The suction fan of a robot sweeper needs the upper half of its casing. Origin: the fan axis at the top of the plate below, y forward. The impeller is 40 mm across and turns clockwise from above at 9,300 rpm; its blades reach 7 mm up and its hub 7.8. Air, 1 l/s, enters from above through a 25 mm hole in the sweeper's housing, whose wall lies from 8.9 to 10.1 mm, and leaves down a 36 mm wide chute that starts 21.2 mm behind the axis. The housing's rear wall is 30 mm behind the axis. Three 2 mm screws stand at (23.1, 17.4), (-26, -0.5) and (27, -12.2). The user can reach the air hole while the fan runs, so no ball of 8 mm may pass. We need 200,000 a year.

The casing has to gather air round the impeller and steer it rearward. I approximate a spiral with a plain circle of 23 mm radius, set 1.9 mm off the axis. The gap to the impeller grows from 1.1 mm on the left to about 4.8 mm on the right, the way the air turns, and then opens into a 36 mm duct over the chute.

The roof's inside is 7.6 mm up, which leaves 0.6 mm over the open blades; a wider gap would let more air slip back. A collar round the 22 mm eye enters the housing's hole with 0.2 to 0.3 mm of play and keeps leakage small.

Six spokes, 1 mm wide and set off-centre, guard the eye. The largest ball that passes is 6.3 mm, and the guard clears the hub by 1 mm. It is all one ABS moulding with 1.2 mm walls, and the spokes need no slide. Lugs 1.4 mm thick take the screws.

The model, in CadQuery:

```python
"""Fan cover. The origin is the sweeper's centre on the floor, so the brief's origin lies at (0, -44, 36.2)."""

import math
import cadquery as cq

WALL = 1.2
RIB = 1.0
DRAFT = 1.0
CLEAR_D = 2.3
LUG_D, LUG_T = 6.4, 1.4
BODY_R = 80
FAN_AT = (0, -44)
SCROLL_AT, SCROLL_R, SCROLL_TOP_Z, EYE_D, GUARD_SPOKES = (1.8, -44.5), 23, 45, 22, 6
DUCT_W = 36
DUCT_R = 72
CHUTE_Y = -65.2
FAN_LUG_R, FAN_LUG_ANGLES = 27.8, (40, 180, 335)
MOTOR_Z = 35  # front face of the fan's motor, under the plate
FAN_DECK_Z = MOTOR_Z + WALL
HUB_D = 5


def polar(radius, angle, about=(0, 0)):
    return about[0] + radius * math.cos(math.radians(angle)), about[1] + radius * math.sin(math.radians(angle))


def lean(height, angle):
    return abs(height) * math.tan(math.radians(angle))


FAN_SCREWS = [polar(FAN_LUG_R, a, SCROLL_AT) for a in FAN_LUG_ANGLES]


def cone(at, z, r_low, r_high, height):
    return cq.Workplane(obj=cq.Solid.makeCone(r_low, r_high, height, cq.Vector(*at, z)))


def scroll(top, grow=0):
    """The fan's casing: a circle off the impeller's centre, and a duct from its wide side to the rear."""
    r, half = SCROLL_R + grow, DUCT_W / 2 + grow
    height = top - FAN_DECK_Z
    inset = lean(height, DRAFT)
    deck = cq.Workplane("XY", origin=(0, 0, FAN_DECK_Z))

    duct = (
        deck.polyline([(-half, -BODY_R), (half, -BODY_R), (half, SCROLL_AT[1]), (-half, SCROLL_AT[1])])
        .close()
        .extrude(height, taper=DRAFT)
    )

    # the duct's flared side runs on a little at both ends, into the duct and into the circle
    x0, y0 = half, CHUTE_Y - 4
    x1, y1 = polar(r, -20, SCROLL_AT)
    dx, dy = x1 - x0, y1 - y0
    flare = (
        deck.polyline([
            (x0 - 0.3 * dx, y0 - 0.3 * dy),
            (x1 + 0.05 * dx, y1 + 0.05 * dy),
            (-half, SCROLL_AT[1]),
        ])
        .close()
        .extrude(height, taper=DRAFT)
    )

    rear = DUCT_R + grow
    return (
        duct.union(flare)
        .union(cone(SCROLL_AT, FAN_DECK_Z, r, r - inset, height))
        .intersect(cone((0, 0), FAN_DECK_Z, rear, rear - inset, height))
    )


cover = scroll(SCROLL_TOP_Z, WALL)

lug = (
    cq.Workplane("XY")
    .circle(LUG_D / 2)
    .extrude(LUG_T)
    .union(cq.Workplane("XY").box(LUG_D, LUG_D, LUG_T, centered=(False, True, False)))
)
for at, angle in zip(FAN_SCREWS, FAN_LUG_ANGLES):
    cover = cover.union(lug.rotate((0, 0, 0), (0, 0, 1), angle + 180).translate((*at, FAN_DECK_Z)))

cover = cover.cut(scroll(SCROLL_TOP_Z - WALL))
cover = cover.cut(
    cq.Workplane("XY", origin=(0, 0, FAN_DECK_Z)).pushPoints(FAN_SCREWS).circle(CLEAR_D / 2).extrude(LUG_T)
)

# enters the housing's hole
spigot_r = EYE_D / 2 + WALL
cover = cover.union(cone(FAN_AT, SCROLL_TOP_Z, spigot_r + lean(WALL, 5), spigot_r, WALL))
cover = cover.cut(
    cq.Workplane("XY", origin=(*FAN_AT, SCROLL_TOP_Z - WALL)).circle(EYE_D / 2).extrude(2 * WALL)
)

guard = cq.Workplane("XY").circle(HUB_D * 0.7).extrude(WALL)
spoke = (
    cq.Workplane("XY")
    .box(RIB, EYE_D / 2 + 0.2, WALL, centered=(True, False, False))
    .translate((HUB_D / 2, 0, 0))
)
for i in range(GUARD_SPOKES):
    guard = guard.union(spoke.rotate((0, 0, 0), (0, 0, 1), i * 360 / GUARD_SPOKES))
cover = cover.union(guard.translate((*FAN_AT, SCROLL_TOP_Z)))

result = cover
```
